- Closes the front of a lathe chuck's mechanism against chips and coolant. It carries no clamping force but turns at 4,000 rpm.
- Seat: a recess in the chuck's face, 133 mm across and 5 mm deep, round a 110 mm bore. The cover must not stand above the face.
- Fixing points: four M5 threads, 10 mm deep, on a 120 mm circle, 60° either side of the jaw line. The screws are M5 x 10 button heads, 9.5 mm across and 2.75 mm high.
- Two opposed jaws, 39.96 mm wide, pass through it. Their inner faces move between radius 57 and 52.6 mm. A 3 mm root radius joins each to a step that runs inward, 5.2 mm behind the chuck's face. These master jaws carry soft jaws, 40 mm wide, which pass over the cover 2.1 mm in front of the chuck's face and reach in to radius 10.6 mm when closed.
- The plunger comes within 6 mm of the chuck's face.
- 500 a year; removed whenever the drawbar is set.

With no clamping force to carry, a plain disc will do: 42CrMo4, turned from a slice of tempered bar, notched and drilled on the mill, then blackened.

It is 132.6 mm across, 0.2 mm clear all round, and 5 mm thick, so it fills the recess and stays 1 mm off the plunger. A 1 mm chamfer behind clears the recess's corner.

The notches are 41 mm wide, about 0.5 mm clear of each jaw's side, and start at radius 49 mm. Their corners keep the cutter's 2.5 mm radius. Even so, the closed jaws' root radii clear them. The jaws' steps pass 0.2 mm beneath and keep the notches shut.

Counterbores 3 mm deep sink the screw heads and leave 2 mm under them. The front also has two 2 mm deep channels along the jaw line and a fine ring groove.

The model, in FreeCAD:

```python
"""Cover."""

from math import cos, radians, sin

import FreeCAD as App
import Part
from FreeCAD import Vector

EDGE = 0.5
CHAMFER = 1
GAP = 0.5
SCREW_ANGLES = (60, 120, 240, 300)
RING_DEPTH = 0.5
WAY_W = 40
COVER_D, COVER_PLAY, COVER_RING_D, CHANNEL_X = 133, 0.4, 35, 13.5
COVER_CIRCLE = 120
COVER_CBORE = 10
COVER_CBORE_DEPTH = 3
COVER_T = 5
COVER_HOLE = 5.5
CHANNEL_DEPTH = 2
CHANNEL_R = 2.5  # corners left by the cutter
NOTCH_W, NOTCH_X = WAY_W + 2 * GAP, 49  # clear of the closed jaws
Z = Vector(0, 0, 1)


def on_circle(d, angles):
    return [(d / 2 * cos(radians(a)), d / 2 * sin(radians(a))) for a in angles]


def vee_ring(d):
    """The room of a fine groove round the axis, down from z = 0."""
    points = [
        Vector(d / 2 - RING_DEPTH, 0, 0),
        Vector(d / 2, 0, -RING_DEPTH),
        Vector(d / 2 + RING_DEPTH, 0, 0),
    ]
    profile = Part.Face(Part.makePolygon(points + points[:1]))
    return profile.revolve(Vector(0, 0, 0), Z, 360)


def edges_at(shape, z):
    return [e for e in shape.Edges if abs(e.CenterOfMass.z - z) < 1e-4]


cover = Part.makeCylinder((COVER_D - COVER_PLAY) / 2, COVER_T, Vector(0, 0, -COVER_T))
cover = cover.makeChamfer(EDGE, edges_at(cover, 0))
cover = cover.makeChamfer(CHAMFER, edges_at(cover, -COVER_T))  # clears the corner of the recess
cover = cover.cut(vee_ring(COVER_RING_D))

for x, depth in ((CHANNEL_X, CHANNEL_DEPTH), (NOTCH_X, COVER_T)):  # under the soft jaws, round the master jaws
    pocket = Part.makeBox(COVER_D / 2, NOTCH_W, depth, Vector(x, -NOTCH_W / 2, -depth))
    pocket = pocket.makeFillet(CHANNEL_R, edges_at(pocket, -depth / 2))
    cover = cover.cut(pocket)
    cover = cover.cut(pocket.rotated(Vector(0, 0, 0), Z, 180))

for x, y in on_circle(COVER_CIRCLE, SCREW_ANGLES):
    cover = cover.cut(Part.makeCylinder(COVER_HOLE / 2, COVER_T, Vector(x, y, -COVER_T)))
    cover = cover.cut(Part.makeCylinder(COVER_CBORE / 2, COVER_CBORE_DEPTH, Vector(x, y, -COVER_CBORE_DEPTH)))

result = cover.removeSplitter()
Part.show(result)
```
